Design the rocker that turns a depth wheel's travel into blade feed in a hand plane. All positions are from its pivot, a 3 mm pin fixed in the blade support; 8,000 a year.
- The blade's bed slopes at 45° and passes 7 mm from the pivot. On it lie the blade, with an 11.11 mm wide slot, and a chipbreaker with a window 4.85 mm long and 12 mm wide. The window's edges, 9 to 11 mm from the pivot, are what the rocker drives.
- The wheel's axis is level, 25.6 mm below the pivot. The wheel has a groove 7.9 mm wide with a 10 mm neck between 14.7 mm flanges; the groove's middle is 2.3 mm behind the pivot.
- The slot in the support is 6.4 mm wide.
- The blade moves 2.5 mm down and 1.5 mm up the bed, against up to 300 N.
- A leaf spring lies about 6 mm above the bed.

Two arms at an odd angle, one of them forked, would take many cuts from solid. I have the yoke investment cast in steel, so that only the pivot hole is drilled, 3.1 mm for a free turn on the pin.

The short arm puts its tip 9.9 mm from the pivot, inside the window. With the fork 25.6 mm away, the wheel's travel is stepped down 2.6 times and 300 N at the blade becomes 116 N at the wheel.

Both ends are round, 4.6 mm in the 4.85 mm window and 7.7 mm in the 7.9 mm groove, so they keep their fit while the yoke rocks up to 15° from its middle setting. The fork's legs stand 10.6 mm apart to clear the neck, and 17 mm over all to reach the flanges.

The stem is 6 mm thick in its 6.4 mm slot. Its weakest section, 4.5 mm wide, lies 10 mm above the fork's middle: 1,160 / 20 = 58 MPa, low for steel.

CAD program (CadQuery, mm):

```python
"""Yoke."""

import cadquery as cq

PIN_PLAY = 0.1
BED_ANGLE = 45
STUD_Z = 40.2
WHEEL_X = -93.5
NECK = (11.6, 19.5)
YOKE_AT = 100
YOKE_DEPTH = 7
YOKE_T = 6
YOKE_HUB_D = 9
YOKE_PIN_D = 3
FORK_D, FORK_W, FORK_GAP, TIP_D, TIP_Z = 7.7, 17, 10.6, 4.6, 2.9
BED = cq.Location((0, 0, 0), (0, 1, 0), BED_ANGLE) * cq.Location((0, 0, 0), (0, 0, 1), 180)
YOKE_PIVOT = (BED * cq.Location((YOKE_AT, 0, -YOKE_DEPTH))).toTuple()[0]
FORK = (WHEEL_X + sum(NECK) / 2 - YOKE_PIVOT[0], STUD_Z - YOKE_PIVOT[2])


def both_sides(half):
    """The corners of an outline that is symmetric about x, from those of its +y half."""
    return [(x, -y) for x, y in half] + half[::-1]


def yoke_casting():
    (x, z), reach = FORK, YOKE_DEPTH + TIP_Z
    arm = (
        cq.Workplane("XZ")
        .circle(YOKE_HUB_D / 2)
        .extrude(FORK_W / 2, both=True)
        .polyline([(x - 2, z), (x + 2, z), (x + 2, z + 8), (3.8, -1), (-4.2, 0), (x - 2, z + 8)])
        .close()
        .extrude(FORK_W / 2, both=True)
        .moveTo(x, z)
        .circle(FORK_D / 2)
        .extrude(FORK_W / 2, both=True)
    )
    tip = (
        cq.Workplane("XZ")
        .transformed(rotate=(0, 0, 90 - BED_ANGLE))
        .center(reach, 0)
        .polyline(both_sides([(-reach, YOKE_HUB_D / 2), (-2.5, 2), (0, 2)]))
        .close()
        .extrude(FORK_W / 2, both=True)
        .moveTo(0, 0)
        .circle(TIP_D / 2)
        .extrude(FORK_W / 2, both=True)
        .moveTo(1.2 + 3 / 2, 0)
        .rect(3, 6)
        .extrude(FORK_W / 2, both=True, combine="cut")
    )
    front = (
        cq.Workplane("YZ")
        .rect(YOKE_T, 50)
        .extrude(20, both=True)
        .moveTo(0, z - 8.5)
        .slot2D(20 + FORK_W, FORK_W, 90)
        .extrude(20, both=True)
        .moveTo(0, z - 8.5)
        .slot2D(20 + FORK_GAP, FORK_GAP, 90)
        .extrude(20, both=True, combine="cut")
    )
    return arm.union(tip).intersect(front, clean=True)


pin = cq.Workplane("XZ").circle((YOKE_PIN_D + PIN_PLAY) / 2).extrude(FORK_W / 2, both=True)

result = yoke_casting().cut(pin)
```
